A glowing amber ring marks a robot arm's elbow. It sits in a round recess, 73.5 mm wide and 6 mm deep, in the joint's cover. On the recess's floor lies a circuit board of 49 mm diameter and 1.6 mm thickness with amber LEDs. A cap of 65.6 mm diameter clips in over the middle, with its underside 2 mm below the cover's face, and has to hold the ring down. The ring should show an even line about 3.5 mm wide. It bears no load beyond a touch, in a dry room, and 120 are needed each year.

The LEDs sit well inside the visible line, so the ring has to bring their light outward as well as show it. I print it in translucent amber resin and leave it unpainted.

Its outer wall is 73 mm outside and 66 inside, which gives the 3.5 mm line and 0.2 mm round the cap. It stands on the recess's floor and rises 0.3 mm above the face, with a 0.5 mm broken edge.

A shelf 1.2 mm thick runs inward to 45 mm diameter. It reaches over the board's rim, takes up light there and leads it to the wall. Its top is 2 mm below the face, where the cap rests on it, so the clipped cap holds the ring without glue. Under the shelf 1.2 mm stay free above the board.

CAD program (build123d, mm):

```python
"""Elbow ring."""

import math
from build123d import *

RING_D = {"Shoulder": 65, "Elbow": 73, "Forearm": 57}
RING_W = 3.5
RING_PROUD = 0.3
CAP_T = 2
PITCH = {2: 0.4, 2.5: 0.45, 3: 0.5, 4: 0.7, 5: 0.8, 6: 1}
CLEAR = {2: 2.4, 2.5: 2.9, 3: 3.4, 4: 4.5, 5: 5.5, 6: 6.6}  # ISO 273
COUNTERBORE = {2.5: 5, 3: 6, 4: 8}
SINK = 2.24
DRILL_POINT = 140
SEAT_DEPTH = 6
LIGHT_BOARD = (49, 28, 1.6)


def about_z(points):
    """The outline (radius, z) turned about Z."""
    return Solid.revolve(Face(Wire.make_polygon([(r, 0, z) for r, z in points])), 360, Axis.Z)


def broken(corners):
    """The half section (radius, z) of a turned piece from its corners (diameter, z, chamfer)."""
    points, spots = [], [Vector(c[0] / 2, c[1]) for c in corners]
    for k, corner in enumerate(corners):
        ends = [spots[k] + (spots[j % len(spots)] - spots[k]).normalized() * corner[2] for j in (k - 1, k + 1)] if len(corner) > 2 else [spots[k]]
        points += [(round(p.X, 4), round(p.Y, 4)) for p in ends]
    return points


def half_section(corners):
    return Face(Wire.make_polygon([(r, 0, z) for r, z in broken(corners)]))


def facing(point, out):
    return Plane(point, z_dir=out).location


def bores(*groups):
    """The solids that these holes take out of a piece."""
    solids = []
    for h in groups:
        d = CLEAR[h.d] if h.kind in ("clear", "sunk", "bored") else h.d
        steps = [(0, 0), (d / 2, 0), (d / 2, -h.depth)]
        if h.kind == "sunk":
            steps[1:2] = [(SINK * h.d / 2, 0), (d / 2, (d - SINK * h.d) / 2)]
        if h.kind == "bored":
            steps[1:2] = [(COUNTERBORE[h.d] / 2, 0), (COUNTERBORE[h.d] / 2, -h.head), (d / 2, -h.head)]
        if h.blind:
            pilot, deep = pilot_of(h)
            steps += [(pilot / 2, -h.depth), (pilot / 2, -deep), (0, -deep - pilot / 2 / math.tan(math.radians(DRILL_POINT / 2)))]
        else:
            steps.append((0, -h.depth))
        solids += [facing(p, h.out) * about_z(steps) for p in h.points]
    return solids


def pilot_of(h):
    """The drill that goes before a tap or reamer, and how deep it goes at full size."""
    return (round(h.d - PITCH[h.d], 2), h.depth + 2 * PITCH[h.d]) if h.kind == "tap" else (round(h.d - 0.2, 1), h.depth + 0.6)


def turned(corners, *holes):
    with BuildPart() as piece:
        revolve(half_section(corners), Axis.Z)
        if holes:
            add(bores(*holes), mode=Mode.SUBTRACT)
    return piece.part


name = "Elbow"

d, shelf = RING_D[name], LIGHT_BOARD[0] - 4
inside = d - 2 * RING_W

result = turned([(inside, RING_PROUD), (d, RING_PROUD, 0.5), (d, -SEAT_DEPTH), (inside, -SEAT_DEPTH), (inside, -CAP_T - 1.2), (shelf, -CAP_T - 1.2), (shelf, -CAP_T), (inside, -CAP_T)])
```
